- Driven cheek of a robot arm's link: it ties one servo's case to the horn of the next servo.
- Datum: middle of a row of three holes on the first case's side face, which is z = 0; x points along the link.
- First case: 4 mm snap-rivet holes at y = −6, 0 and 6.
- Next servo: horn axis at x = 30, horn face at z = 3, 18 mm across, four 4 mm holes on a 12 mm circle, one pair in line with x.
- Rivets grip 4 mm, of which each servo part takes 2 mm.
- Worst load: the next servo stalls at 0.39 N m about its horn, with 1.1 N of arm and payload hanging on it.
- Three to an arm, 1,200 a year. Schools should be able to make spares.

The horn stands 3 mm further out than the case, so a flat strip can't lie on both. I joggle a 2 mm strip outward by 3 mm between them. The slope ends just short of the horn's edge at x = 21, so the horn has a flat seat.

The strip is 20 mm wide, with a square end on the case and a round one over the horn. The weakest section runs through the row of three holes, where its modulus is about 72 mm³. Stall plus the hanging load gives (390 + 1.1 x 30) / 72 = 6 MPa, which is light work for PLA.

Filament printing needs no tool and lets a school print a spare. The plate lies outer face down, so both faces that meet servos are top faces, free of support marks. All seven holes are then reamed to 4.0 mm, because play here is multiplied along the arm.

The model, in build123d:

```python
"""Horn plate."""

from build123d import *

GRID = 6
WALL = 2
RIVET_D = 4
SEAT_D = RIVET_D  # reamed after printing, so that a riveted joint has no play
LEAD_IN = 0.3
HORN_T = 3
STRIP_W = 20
STRIP_END, STRIP_CORNER_R = 4, 2.5
PLATE_PITCH = 30
JOGGLE_FROM, JOGGLE_TO, JOGGLE_R = 5.5, 19, 15
DOWN = (Align.CENTER, Align.CENTER, Align.MAX)
ROW = [-GRID, 0, GRID]
HORN_HOLES = [(GRID, 0), (0, GRID), (-GRID, 0), (0, -GRID)]
PLATE_ROOT_SEATS = [Pos(0, y, WALL) for y in ROW]
PLATE_HORN_SEATS = [Pos(PLATE_PITCH + x, y, HORN_T + WALL) for x, y in HORN_HOLES]


def rivet_holes(places, d=SEAT_D):
    """Cutter for holes through one wall, with a lead-in; each place lies on the face that the rivet enters."""
    with BuildPart(mode=Mode.PRIVATE) as cutter:
        with Locations(*places):
            Cylinder(d / 2, WALL, align=DOWN)
            Cone(d / 2, d / 2 + LEAD_IN, LEAD_IN, align=DOWN)
    return cutter.part


def bent_strip(corners, radius):
    """Section of a wall that lies to the left of a line with rounded corners."""
    with BuildSketch(mode=Mode.PRIVATE) as section:
        with BuildLine():
            FilletPolyline(*corners, radius=radius)
            offset(amount=WALL, side=Side.LEFT)
        make_face()
    return section.sketch


def link_plate():
    """Joggled strip: its square end lies on a servo case at z = 0, its round end one horn's thickness further out."""
    tip = PLATE_PITCH + STRIP_W / 2
    with BuildPart(mode=Mode.PRIVATE) as plate:
        with BuildSketch() as outline:
            with Locations((-STRIP_END, 0)):
                Rectangle(STRIP_END + PLATE_PITCH, STRIP_W, align=(Align.MIN, Align.CENTER))
            fillet(outline.vertices().group_by(Axis.X)[0], STRIP_CORNER_R)
            with Locations((PLATE_PITCH, 0)):
                Circle(STRIP_W / 2)
        extrude(amount=HORN_T + WALL)
        section = bent_strip([(-STRIP_END - 1, 0), (JOGGLE_FROM, 0), (JOGGLE_TO, HORN_T), (tip + 1, HORN_T)], JOGGLE_R)
        extrude(Plane.XZ * section, amount=STRIP_W, both=True, mode=Mode.INTERSECT)
        add(rivet_holes(PLATE_ROOT_SEATS), mode=Mode.SUBTRACT)
    return plate.part


with BuildPart() as plate:
    add(link_plate())
    add(rivet_holes(PLATE_HORN_SEATS), mode=Mode.SUBTRACT)

result = plate.part
```
